- Ballast of a floor lamp: at least 2.2 kg, kept as low as possible. 3,000 a year.
- Datum: its underside, on the pole's axis. A felt pad is glued there.
- It sits inside a sheet cover, 188.4 mm across inside up to 10.7 mm high and 168.4 mm above that. The cover's flat ceiling, at 15.2 mm, is clamped onto it.
- An M16 stud comes down the centre and ends 6.5 mm above the datum. A toothed washer (26 x 0.8 mm) and a nut (22 across flats, 3 thick) go on from below with a socket.
- A flat cord, 6.5 x 3.7 mm, enters through the rim 5.2 mm up, runs to the centre and turns up into the stud. Its bushing is 10 mm wide and reaches in to 90 mm from the axis.

Grey iron gives the mass in the height available: about 350 cm³ x 7.2 = 2.5 kg. It is sand-cast, with its top machined flat for the clamp, then painted except on the clamped faces.

The outline steps from 185 to 164 mm to stay clear of the cover. The mould parts at that ledge, 9.5 mm up, with 3 degrees of draft both ways and 2 mm fillets.

A web of 4 mm is left above the nut. Washer and nut then end 7.4 mm above the underside, so 0.9 mm of stud shows past them. The spot face is 33 mm across for the socket. Round it a 42 mm recess gives the cord room to turn, and a channel 12 mm wide and 8.5 high leads it out. At the rim an 18 mm notch clears the bushing. It runs through the full thickness, so it draws from both halves of the mould without a core.

CAD program (CadQuery, mm):

```python
"""Weight."""

import math
import cadquery as cq

BASE_H = 16
COVER_T = 0.8
WEIGHT_D, WEIGHT_STEP_D, WEIGHT_LEDGE_H = 185, 164, 9.5
WEIGHT_H = BASE_H - COVER_T
CAST_DRAFT, CAST_R = 3, 2
NUT_RECESS_D, CHANNEL_W, CHANNEL_H, NOTCH_W, NOTCH_Y = 42, 12, 8.5, 18, 78
SPOT_D, WEB = 33, 4  # spot face for the base nut and its socket
STUD_HOLE = 16.5


def weight_casting(stock):
    """The weight as cast, parted at its ledge, with this much stock on its top."""
    slope = math.tan(math.radians(CAST_DRAFT))
    rim, step, ledge, top = WEIGHT_D / 2, WEIGHT_STEP_D / 2, WEIGHT_LEDGE_H, WEIGHT_H + stock
    casting = (
        cq.Workplane("XZ")
        .polyline([(0, 0), (rim - ledge * slope, 0), (rim, ledge), (step, ledge), (step - (top - ledge) * slope, top), (0, top)])
        .close()
        .revolve(360, (0, 0), (0, 1))
        .edges("%CIRCLE")
        .edges(cq.selectors.RadiusNthSelector(1))  # the foot of the step
        .fillet(CAST_R)
    )

    # nut recess and cord channel
    recess_r, corner_r, side = NUT_RECESS_D / 2, 2 * CAST_R, CHANNEL_W / 2
    corner_x = side + corner_r
    corner_y = math.sqrt((recess_r + corner_r) ** 2 - corner_x**2)
    k = recess_r / (recess_r + corner_r)
    hollow = (
        cq.Workplane("XY")
        .moveTo(side, WEIGHT_D)
        .lineTo(side, corner_y)
        .tangentArcPoint((k * corner_x, k * corner_y), relative=False)
        .threePointArc((0, -recess_r), (-k * corner_x, k * corner_y))
        .tangentArcPoint((-side, corner_y), relative=False)
        .lineTo(-side, WEIGHT_D)
        .close()
        .extrude(CHANNEL_H, taper=CAST_DRAFT)
        .faces(">Z")
        .edges()
        .fillet(CAST_R)
    )

    # room for the bushing's tail
    notch = (
        cq.Workplane("XY", origin=(0, NOTCH_Y + NOTCH_W, ledge))
        .placeSketch(cq.Sketch().rect(NOTCH_W, 2 * NOTCH_W).vertices().fillet(2 * CAST_R))
        .extrude(top, both=True, taper=-CAST_DRAFT)
    )
    return casting.cut(hollow).cut(notch)


weight = (
    weight_casting(0)
    .cut(cq.Workplane("XY").circle(SPOT_D / 2).extrude(WEIGHT_H - WEB))
    .cut(cq.Workplane("XY").circle(STUD_HOLE / 2).extrude(WEIGHT_H))
)

result = weight
```
